- Pushes a switch's rotor back to centre; slides along the axis but must not turn. One per switch, 100,000 yearly.
- Datum: bottom of the rotor's V ramps; sizes in mm, measured rearward.
- Ramps (acetal): top and bottom, radius 7.4 to 9.1, rising 0.08 per degree to 45° of use.
- Rotor tube inside: radius 6.2.
- Housing: bore radius 9.2 or more as far as 13.8, then narrowing to 7.6 round the spring's foot; keyways top and bottom from 3.6 to 16, narrowing from 2.8 to 2.54 wide and from radius 10.2 to 10.07.
- Spring: 14.8 across, 1 wire, foot at 15.5, 18 long when free; must be 10.1 long at centre.
- Forces: 13 N at centre, 19 N at full throw; the rotor's torque reaches about 0.13 N m.
- Centre position within 2°. Greased, 800,000 operations.
- Dropped onto the free spring during assembly, so it must find its keyways by itself.

Nylon is an unlike plastic to the acetal ramps, which suits a greased sliding pair, and the ring moulds without undercuts.

Travel is 45 × 0.08 = 3.6 mm. Two noses reach into the V, and their tips carry the same helix as the ramps, so they bear on faces instead of edges. They widen toward the foot to take the side load.

A cup fits round the spring with 0.25 mm of room and puts its end 5.4 mm behind the V, which gives the 10.1 mm fitted length.

Two keys, 2.6 mm wide at the root and tapered like the keyways, leave about 0.1 mm a side, or about 0.6° at their radius, well inside 2°. At 0.13 N m each carries about 7 N. They are 7.8 mm long: with the spring still free the ring stands 7.9 mm too far forward, and the keys' pointed ends are already 0.6 mm inside the keyways.

The part in CadQuery (millimetres):

```python
"""Centring ring. z runs forward along the axis and y up; the bottom of the V ramps is at z = 8.3."""

from math import cos, radians, sin, tan
import cadquery as cq

DRAFT = 0.6
PLAY = 0.1
RIB_R = 6.15
KEYWAY_R = 10.2
KEYWAY_W = 2.8
ROTOR_R = 9.9
TUBE_R = RIB_R - PLAY
VEE_R, VEE_OUT_R, VEE_Z, VEE_ARC, VEE_RATE = 7.4, 9.1, 8.3, 51, 0.08  # return ramps, rate in mm a degree
RING_R, RING_Z, SPRING_Z, SKIRT_Z, TIP_ARC = 9, 4, 2.9, -1.5, 1.5
KEY_R, KEY_T, KEY_Z, KEY_POINT = KEYWAY_R - 0.25, 1.5, -3.8, 0.6  # the keys reach their keyways while the spring is still free
SPRING_D = 14.8


def lean(height, angle=DRAFT):
    return abs(height) * tan(radians(angle))


def radial(angle):
    a = radians(angle)
    return cq.Plane(origin=(0, 0, 0), xDir=(cos(a), sin(a), 0), normal=(sin(a), -cos(a), 0))


def section(*corners, plane="XZ"):
    """An outline through (r, z) corners."""
    return cq.Workplane(plane).polyline(corners).close()


def turned(*corners):
    """The outline through (r, z) corners, revolved about the Z axis."""
    return section(*corners).revolve(360, (0, 0, 0), (0, 1, 0))


def ramp(inner, outer, base, start, end):
    """A helical ramp that stands on z = base and runs from one (angle, z) to another."""
    steps = [[a + (b - a) * k / 4 for a, b in zip(start, end)] for k in range(5)]
    wires = [section((inner, base), (outer, base), (outer, z), (inner, z), plane=radial(angle)).val() for angle, z in steps]
    return cq.Workplane(obj=cq.Solid.makeLoft(wires))


def vee_ramps():
    """Two V ramps, with no pocket at their ends."""
    wall = (VEE_R - 0.1, VEE_OUT_R + 0.1, VEE_Z + 0.5)
    ramps = cq.Workplane()
    for middle in (90, 270):
        for way in (1, -1):
            crest = (middle + way * VEE_ARC, VEE_Z - VEE_ARC * VEE_RATE)
            ramps = ramps.add(ramp(*wall, (middle - way, VEE_Z + VEE_RATE), crest))
            ramps = ramps.add(ramp(*wall, crest, (crest[0] + way * 8, VEE_Z + 0.1)))
    return ramps.combine()


nose_r, cup_r, bore_r = VEE_R + 0.25, SPRING_D / 2 + 0.25, TUBE_R + 0.3
tip_z, key_x = VEE_Z - TIP_ARC * VEE_RATE, KEYWAY_W / 2 - PLAY
foot_x, point_x = 1 + lean(tip_z - RING_Z, 30), key_x - lean(RING_Z - KEY_Z)

# Two long, pointed keys
keys = turned(
    (KEY_R - KEY_T, RING_Z), (KEY_R, RING_Z), (KEY_R - lean(RING_Z - KEY_Z), KEY_Z), (KEY_R - KEY_T + 0.1, KEY_Z)
).intersect(
    section((-key_x, RING_Z), (-point_x, KEY_Z + KEY_POINT), (KEY_POINT - point_x, KEY_Z), (point_x - KEY_POINT, KEY_Z),
            (point_x, KEY_Z + KEY_POINT), (key_x, RING_Z)).extrude(KEYWAY_R, both=True)
)

# Two noses, whose helical flanks lie face to face on the ramps
noses = (
    turned((nose_r - lean(tip_z - RING_Z), RING_Z), (RING_R, RING_Z), (RING_R - 0.1, tip_z), (nose_r, tip_z))
    .intersect(section((-foot_x, RING_Z), (foot_x, RING_Z), (1, tip_z), (-1, tip_z)).extrude(ROTOR_R, both=True))
    .cut(vee_ramps())
)

# Cup round the spring
cup = (
    turned((bore_r, SPRING_Z), (cup_r, SPRING_Z), (cup_r + lean(SPRING_Z - SKIRT_Z), SKIRT_Z),
           (RING_R - lean(RING_Z - SKIRT_Z), SKIRT_Z), (RING_R, RING_Z), (bore_r, RING_Z))
    .edges(cq.selectors.RadiusNthSelector(1))
    .fillet(0.2)
)

result = cup.union(noses).union(keys)
```
